The last pinion of a servo drives a hardened 41-tooth output gear (module 0.4, 20°, shift -0.36) at 10.4 mm centres with 0.26 N m at stall. It turns on a fixed 2 mm hardened pin and carries an aluminium wheel, 2.2 mm thick with a 3.6 mm bore, which is pressed on and drives it. From the plane where that wheel seats, the output gear's teeth lie 0.45 to 4.05 mm below. The pinion stands on a 3.0 mm bronze collar 4.2 mm below, and a brass bush begins 2.55 mm above. It should float 0.15 mm, and the wheel mustn't touch the bush. Eleven teeth give the ratio; 30,000 a year.

About 120 N on 3.6 mm of engaged face gives some 1,480 MPa at the flanks, so the pinion is 16MnCr5, hobbed and then case-hardened.

Eleven teeth need a shift of about 0.35 to escape undercut; +0.36 does that and matches the output gear. The roots are 3.69 mm across, which leaves 0.84 mm round the 2.01 mm bore. The teeth are 4.2 mm long, so they reach down to the collar and cover the whole mesh.

The spigot is 2.4 mm long and stands 0.2 mm proud of the wheel, so steel meets the bush. Its knurl is 3.68 mm over the crests. Inside it the bore opens to 2.03 mm, because the press fit closes it by up to 0.02 mm. Hardening moves the bore as well, so it is lapped on a pin afterwards.

The part in FreeCAD (millimetres):

```python
"""Pinion C, drawn upside down: the wheel seats at z = 0, the teeth rise from there to the collar's end and the spigot points down."""

import math
import FreeCAD as App
import Part
from FreeCAD import Vector

PRESSURE_ANGLE = 20


class Gear:
    def __init__(self, module, teeth, shift, z, face, thin):
        self.module, self.teeth, self.shift = module, teeth, shift
        self.z, self.face, self.thin = z, face, thin


COAT = 0.025
WHEEL_C = Gear(0.3, 45, -0.45, 30.55, 2.2, 0.02 + COAT)
PINION_C = Gear(0.4, 11, 0.36, 26.35, 4.2, 0.01)
SPIGOT_C = 3.6
KNURL_RISE = 0.08
PROUD_C = 0.2
PIN_BORE = 2.01
SPIGOT_BORE = 2.03  # wider inside the spigot, which the press closes by up to 0.02
LEAD_IN, BREAK = 0.3, 0.1
LEAD_SLOPE = 0.1  # what a spigot's lead-in takes off its radius


def tip_d(gear):
    return gear.module * (gear.teeth + 2 + 2 * gear.shift)


def root_d(gear):
    return tip_d(gear) - 4.5 * gear.module


def tooth_gaps(gear):
    """What the hob takes away round a spur gear's involute teeth; one tooth points along +x."""
    pressure, pitch_r = math.radians(PRESSURE_ANGLE), gear.module * gear.teeth / 2
    base_r, root_r, tip_r = pitch_r * math.cos(pressure), root_d(gear) / 2, tip_d(gear) / 2 + 0.01
    thick = gear.module * (math.pi / 2 + 2 * gear.shift * math.tan(pressure)) - gear.thin

    def flank(r, side, tooth):
        roll = math.acos(min(base_r / r, 1))
        half = thick / (2 * pitch_r) + math.tan(pressure) - pressure - math.tan(roll) + roll
        angle = 2 * math.pi * tooth / gear.teeth + side * half
        return Vector(r * math.cos(angle), r * math.sin(angle), 0)

    start = max(base_r, root_r)
    middle = start + 0.45 * (tip_r - start)
    edges = []
    for k in range(gear.teeth):
        if start > root_r:
            edges.append(Part.LineSegment(flank(root_r, -1, k), flank(start, -1, k)).toShape())
        edges.append(Part.Arc(*[flank(r, -1, k) for r in (start, middle, tip_r)]).toShape())
        edges.append(Part.LineSegment(flank(tip_r, -1, k), flank(tip_r, 1, k)).toShape())
        edges.append(Part.Arc(*[flank(r, 1, k) for r in (tip_r, middle, start)]).toShape())
        if start > root_r:
            edges.append(Part.LineSegment(flank(start, 1, k), flank(root_r, 1, k)).toShape())
        edges.append(Part.LineSegment(flank(root_r, 1, k), flank(root_r, -1, k + 1)).toShape())
    teeth = Part.Face(Part.Wire(edges))
    disc = Part.Face(Part.Wire(Part.makeCircle(tip_r + gear.module)))
    return disc.cut(teeth).Faces[0]


def turned(profile):
    """A blank turned about z from its half section of (radius, z) corners."""
    # drawn on the -x side, so that the seam falls in a tooth gap
    points = [Vector(-r, 0, z) for r, z in profile]
    section = Part.Face(Part.makePolygon(points + points[:1]))
    return section.revolve(Vector(0, 0, 0), Vector(0, 0, 1), 360)


def pinion_profile(gear, spigot):
    """Teeth from z = 0 up; spigot holds the corners of what lies under them, from the bore outward."""
    bore, tip = PIN_BORE / 2, tip_d(gear) / 2
    return [*spigot, (tip, 0), (tip, gear.face - BREAK), (tip - BREAK, gear.face), (bore + BREAK, gear.face), (bore, gear.face - BREAK)]


def spigot_profile(wheel_bore, length):
    """The knurled spigot that is pressed into a flat wheel, drawn plain at the knurl's crests."""
    outside = (wheel_bore + KNURL_RISE) / 2
    return [(PIN_BORE / 2, 0), (SPIGOT_BORE / 2, 0), (SPIGOT_BORE / 2, BREAK - length), (SPIGOT_BORE / 2 + BREAK, -length),
            (outside - LEAD_SLOPE, -length), (outside, LEAD_IN - length), (outside, 0)]


def pinion_c_profile():
    return pinion_profile(PINION_C, spigot_profile(SPIGOT_C, WHEEL_C.face + PROUD_C))


gear = PINION_C
profile = pinion_c_profile()

blank, gaps = turned(profile), tooth_gaps(gear)
wheel = blank.cut(gaps.extrude(Vector(0, 0, gear.face)))

result = wheel
Part.show(result)
```
